One part must carry both front castors and the guides of a sprung bumper on an indoor delivery robot, built 100 times a year. The datum is the middle of four tapped M5 holes in the steel base plate, 65 mm to either side and 46 ahead and behind. The castors' top plates (77 wide, 67 long, four M6 on 61.5 × 51.5) lie 55 mm above the plate, with swivels 162 to either side and 12 behind; their wheels sweep a 64 mm radius, up to 30 mm above the plate, in 136 mm openings. On the part stand two bumper guides, centred 85 to either side and reaching from 53 ahead to 13 behind, each with two M4 screws side by side, 25.4 apart and 5 ahead, and two M6 deck posts, 210 to either side and 12 behind. One castor may push up with 400 N.

Each castor hangs well outboard of the feet, because the plate is open beneath it. The part is therefore a hat with two wings, laser cut and bent from 4 mm S235 and zinc plated. Its legs are 160 mm wide and end 14 mm short of the openings.

Each wing is 73 mm wide at its end, enough for the castor's 67 mm plate, and ends under a deck post that helps to hold it down. Along the front a 24 mm lip, 400 mm long, stiffens the wings. It ends 35 mm above the plate, 5 mm over the turning wheels. Without help from the post I estimate 135 MPa at the wing's root, below the steel's 235 MPa; a load test must confirm it.

Clinch nuts in 8.7 mm holes take the castors' screws from below, and the guides' M4 threads are tapped in the sheet.

CAD program (CadQuery, mm):

```python
"""Bumper stand. A hat between the front wells that carries the bumper's guides. Its wings, stiffened by a lip, each carry a castor and end under a deck post."""

import cadquery as cq

BASE_Z = 45
CASTOR_X = 162
CASTOR_Y = 160
CASTOR_H = 100
CASTOR_HOLES = (61.5, 51.5)
BRIDGE_T = 4
BRIDGE_X = (60, 220)
BRIDGE_HW = 38
BRIDGE_TOP = CASTOR_H + BRIDGE_T
STAND_HW, STAND_Y, STAND_LEG_W, STAND_FOOT, STAND_LIP, STAND_WING_X = 23, -172, 160, 54, (400, 24), 120
STAND_HOLES = [(x, y) for x in (-65, 65) for y in (-46, 46)]
POST_X = 210
PIN_X = 85
PIN_L = 80
PIN_END = -239
GUIDE_PITCH = 25.4
GUIDE_BACK = 18
GUIDE_Y = PIN_END + PIN_L - GUIDE_BACK
CLEAR = {3: 3.4, 4: 4.5, 5: 5.5, 6: 6.6, 8: 9}
CLINCH = {3: (4.2, 6.3, 1.5), 4: (5.4, 7.9, 2), 6: (8.7, 11, 4)}  # hole, across, high
SIDES = (-1, 1)


def grid(pitch_x, pitch_y, x=0, y=0):
    return [(x + i * pitch_x / 2, y + j * pitch_y / 2) for i in SIDES for j in SIDES]


CASTORS = grid(2 * CASTOR_X, 2 * CASTOR_Y)
STAND_NUTS = [p for x, y in CASTORS[::2] for p in grid(*CASTOR_HOLES, x, y - STAND_Y)]
DECK_POSTS = [(s * POST_X, y) for y in (CASTOR_Y, -CASTOR_Y) for s in SIDES]
GUIDE_SCREWS = [(s * PIN_X + k * GUIDE_PITCH / 2, GUIDE_Y) for s in SIDES for k in SIDES]


def holes(diameter, points):
    """Cutters for round holes, as high as the stand."""
    return cq.Workplane("XY").pushPoints(points).circle(diameter / 2).extrude(top)


t, top, end = BRIDGE_T, BRIDGE_TOP - BASE_Z, BRIDGE_X[1]
inner, outer, back = STAND_HW + t, STAND_HW + 2 * t, BRIDGE_HW - CASTOR_Y - STAND_Y
half = [(STAND_FOOT, 0), (STAND_FOOT, t), (outer, t), (outer, top)]
under = [(-inner, 0), (-inner, top - t), (inner, top - t), (inner, 0)]
wing = [(end, -STAND_HW), (end, back), (STAND_WING_X, back), (STAND_WING_X, STAND_HW)]

# the hat, bent with an inside radius of t
stand = (
    cq.Workplane("YZ", origin=(-STAND_LIP[0] / 2, 0, 0))
    .polyline(half + [(-y, z) for y, z in half[::-1]] + under)
    .close()
    .extrude(STAND_LIP[0])
)
for radius, heights in ((2 * t, (0, top)), (t, (t, top - t))):
    stand = (
        stand.edges("|X")
        .filter(lambda e: abs(e.Center().y) < STAND_FOOT - 1 and round(e.Center().z, 3) in heights)
        .fillet(radius)
    )

# beside the legs only the lip is left
beside = cq.Workplane("XY").pushPoints([(s * (STAND_LEG_W + end) / 2, 0) for s in SIDES])
stand = (
    stand.cut(beside.box(end, 2 * STAND_FOOT, top - STAND_LIP[1], centered=(True, True, False)))
    .cut(beside.box(end, STAND_FOOT, top, centered=(True, False, False)))
    .edges("|Y")
    .filter(lambda e: abs(e.Center().z - top + STAND_LIP[1]) < 1)
    .fillet(8)
)

wings = (
    cq.Workplane("XY", origin=(0, 0, top - t))
    .polyline(wing + [(-x, y) for x, y in wing[::-1]])
    .close()
    .extrude(t)
    .edges("|Z")
    .fillet(8)
)

result = (
    stand.union(wings)
    .cut(holes(CLEAR[5], STAND_HOLES))
    .cut(holes(CLINCH[6][0], STAND_NUTS))
    .cut(holes(CLEAR[6], [(x, y - STAND_Y) for x, y in DECK_POSTS[2:]]))
    .cut(holes(4, [(x, y - STAND_Y) for x, y in GUIDE_SCREWS]))
)
```
